In the hinge of a flip-aside rifle optic, this shaft carries the front of the moving knuckle and pulls a detent pin rearward. Take the detent pin's centre as zero, rearward positive. The pin is 2.5 mm in diameter, 8 mm long, and crosses the shaft. A fixed lug with a 9 mm bore runs from -17.0 to -8.1, and the knuckle's 9 mm bore follows directly. A notched sleeve with a 5 mm bore begins at 0.5, and a 5 mm bore in the rear lug continues to 19.5. There a spring of 5.4 mm inside diameter begins, 12.6 mm long when fitted, pushing rearward with 125 N on a cap 5.4 mm long with a 4 × 0.5 thread. A fixed 2.5 mm key pin crosses the front lug's bore at -11, parallel to the detent pin. The shaft must slide 0.9 mm forward but never turn. The hinge is greased and works outdoors. 1,500 are made yearly.

Two jobs give two diameters. The head, 8.94 mm, runs from -13.1 to -2 and spans the joint: 5 mm lies in the fixed lug and 6 mm in the knuckle. The stem, 4.94 mm, passes through sleeve and rear lug and ends at 32.1, where the spring ends, so the cap seats on its shoulder.

A slot 2.55 mm wide in the head's front end straddles the key pin. Its floor lies 0.9 mm behind the pin, so the shaft can slide that far but cannot turn.

The cross hole is 2.48 mm, a press fit for the detent pin, and leaves 1.2 mm of stem on each side. It stays about 0.8 mm clear of the head, so the drill does not break into the shoulder.

A 3 mm relief ends the thread; 125 N there is 18 MPa. The shaft is turned and milled from 42CrMo4 and phosphated, which holds grease.

The model, in CadQuery:

```python
"""Hinge shaft."""

from math import cos, radians, tan
import cadquery as cq

SPANNER_DEPTH = 0.8
PRESS = 0.02  # interference of pins
KNUCKLE = (-17, 7)
HINGE_BORE, SHAFT_D, SHAFT_PLAY, SPRING_FLOOR = 9, 5, 0.06, 10.5
SLEEVE_LENGTH = 15.5
SLEEVE_X = KNUCKLE[1] - SLEEVE_LENGTH
NOTCH_DEPTH, NOTCH_FLANK, NOTCH_LEAD = 1.3, 30, 0.6  # each notch lies 0.6 past its stop, so that the pin rests along a flank
PIN_D = 2.5
KEY_PIN_Z = -11
DETENT_TRAVEL = 0.9
PIN_X = SLEEVE_X + NOTCH_DEPTH - PIN_D / 2 / cos(radians(NOTCH_FLANK)) - NOTCH_LEAD * tan(radians(NOTCH_FLANK))
HINGE_SPRING_FITTED = 12.6
HINGE_CAP_INNER, HINGE_CAP_LENGTH = 4, 5.4
SHAFT_HEAD, SHAFT_END = (-13.1, -2), SPRING_FLOOR + HINGE_SPRING_FITTED - PIN_X  # from the cross pin
SHAFT_RELIEF_D, SHAFT_RELIEF_HI = 3, SHAFT_END + 1.2
SHAFT_THREAD_D, SHAFT_THREAD_HI = HINGE_CAP_INNER, SHAFT_END + HINGE_CAP_LENGTH - SPANNER_DEPTH - 0.2
JOURNAL_D, SHAFT_STEM = HINGE_BORE - SHAFT_PLAY, SHAFT_D - SHAFT_PLAY
SHAFT_OUT = [(JOURNAL_D - 0.6, SHAFT_HEAD[0]), (JOURNAL_D, SHAFT_HEAD[0] + 0.3), (JOURNAL_D, SHAFT_HEAD[1] - 0.3), (JOURNAL_D - 0.6, SHAFT_HEAD[1]),
             (SHAFT_STEM, SHAFT_HEAD[1]), (SHAFT_STEM, SHAFT_END), (SHAFT_RELIEF_D, SHAFT_END), (SHAFT_RELIEF_D, SHAFT_RELIEF_HI),
             (SHAFT_THREAD_D, SHAFT_RELIEF_HI), (SHAFT_THREAD_D, SHAFT_THREAD_HI - 0.4), (SHAFT_THREAD_D - 0.8, SHAFT_THREAD_HI)]

shaft = (
    cq.Workplane("XZ")
    .polyline([(0, SHAFT_HEAD[0]), *[(d / 2, z) for d, z in SHAFT_OUT], (0, SHAFT_THREAD_HI)])
    .close()
    .revolve(360, (0, 0, 0), (0, 1, 0))
)

# slot for the key pin
slot_top = KEY_PIN_Z + PIN_D / 2 + DETENT_TRAVEL
shaft = shaft.cut(
    cq.Workplane("XY", origin=(0, 0, slot_top - 10)).box(10, PIN_D + 0.05, 10, centered=(True, True, False))
)

# hole for the cross pin
shaft = shaft.cut(cq.Workplane("YZ").circle((PIN_D - PRESS) / 2).extrude(HINGE_BORE, both=True))

result = shaft
```
